Under a robot arm's turntable lies a nylon block, hollowed from below to a 1.5 mm skin, which needs a stiff cover. From the turntable's axis, in mm, the block's corners are at (±14.5, −47), (±32.5, −29), (±32.5, 16) and (±12, 34). A bearing 52 mm across rests on the block and rises through the cover into a ring of 64 mm, whose four 2.2 mm screws come from below on a 29 mm radius at 45°. Two more such screws fix the cover at (±27.5, −22). Screws with 4.2 mm heads at (±13, −42) must be reached from above once it is on. The arm tips the ring with about 1 N m. Two covers are needed a year.

Aluminium sheet of 2 mm, laser-cut to the block's outline, backs up the thin skin and gives the ring a flat metal seat. The 1 N m moment puts only about 12 N on each ring screw, since they stand 41 mm apart in each direction, so the sheet needs no ribs.

The large hole is 52.4 mm, clear of the bearing by 0.2 mm all round. I don't let the plate locate the bearing: the ring above does that, and two seats would fight each other.

The screw holes are 2.6 mm. Over the two front screws they are 4.6 mm, so the heads pass and the whole deck can be unscrewed with the plate in place. A small notch in the front edge and a 2 mm hole complete the outline.

The model, in build123d:

```python
"""Top plate. The turntable's axis stands at X 0, Y -36; +X is the robot's left, -Y its front, and the plate lies on the block at Z 0."""

import math
from build123d import *

CLEAR = {2: 2.4, 2.2: 2.6, 2.5: 2.9, 2.9: 3.3, 3: 3.4}
B6808 = (40, 52, 7)
PLATE = 2
SPINE_FRONT = -83
DECK_HALF = 32.5
DECK_CORNER = 18
TURN_Y = -36
DECK_FRONT_SCREWS = [(-13, -78), (13, -78)]
TOP_SCREWS = [(-27.5, -58), (27.5, -58)]
TOP_HOLE = (18, -68.5)
RING_CIRCLE = 29
ADD, CUT = Mode.ADD, Mode.SUBTRACT
MIDDLE = ((0, 0),)


def polar(r, degrees, about=(0, 0)):
    return about[0] + r * math.cos(math.radians(degrees)), about[1] + r * math.sin(math.radians(degrees))


def ring_of(r, count, start=0, about=(0, 0)):
    return [polar(r, start + 360 * k / count, about) for k in range(count)]


RING_SCREWS = ring_of(RING_CIRCLE, 4, 45, (0, TURN_Y))


def pad(sketch, z0, z1, mode=ADD, on=Plane.XY):
    """Extrudes a sketch between two heights over a plane."""
    extrude(on.offset(z0).location * sketch, z1 - z0, dir=on.z_dir, mode=mode)


def discs(d, at=MIDDLE):
    with BuildSketch() as s:
        with Locations(*at):
            Circle(d / 2)
    return s.sketch


def bore(d, z0, z1, at=MIDDLE, on=Plane.XY):
    pad(discs(d, at), z0, z1, CUT, on)


def outline(points, radius=0):
    """A polygon with rounded corners; a third number is that corner's own radius."""
    with BuildSketch() as s:
        Polygon(*[p[:2] for p in points], align=None)
        for p in points:
            if r := (p[2] if len(p) > 2 else radius):
                fillet(s.vertices().sort_by_distance((*p[:2], 0))[0], r)
    face = s.sketch.face()
    return Sketch([face if face.normal_at().Z > 0 else -face])


def mirrored(points):
    """The left half of an outline, and its mirror image."""
    return [*points, *[(-p[0], *p[1:]) for p in reversed(points)]]


DECK_NOSE = [(DECK_HALF - DECK_CORNER, SPINE_FRONT), (DECK_HALF, SPINE_FRONT + DECK_CORNER)]
OCTAGON = mirrored([*DECK_NOSE, (DECK_HALF, -20), (12, -2)])

with BuildPart() as p:
    pad(outline(OCTAGON, 1.5), 0, PLATE)
    pad(outline([(-2.5, SPINE_FRONT - 1), (2.5, SPINE_FRONT - 1), (1, SPINE_FRONT + 5, 0.8), (-1, SPINE_FRONT + 5, 0.8)]), 0, PLATE, CUT)
    bore(B6808[1] + 0.4, 0, PLATE, [(0, TURN_Y)])  # a clearance hole: the bearing's seat is in the ring above
    bore(CLEAR[2.2], 0, PLATE, RING_SCREWS + TOP_SCREWS)
    bore(4.6, 0, PLATE, DECK_FRONT_SCREWS)
    bore(2, 0, PLATE, [TOP_HOLE])

result = p.part
```
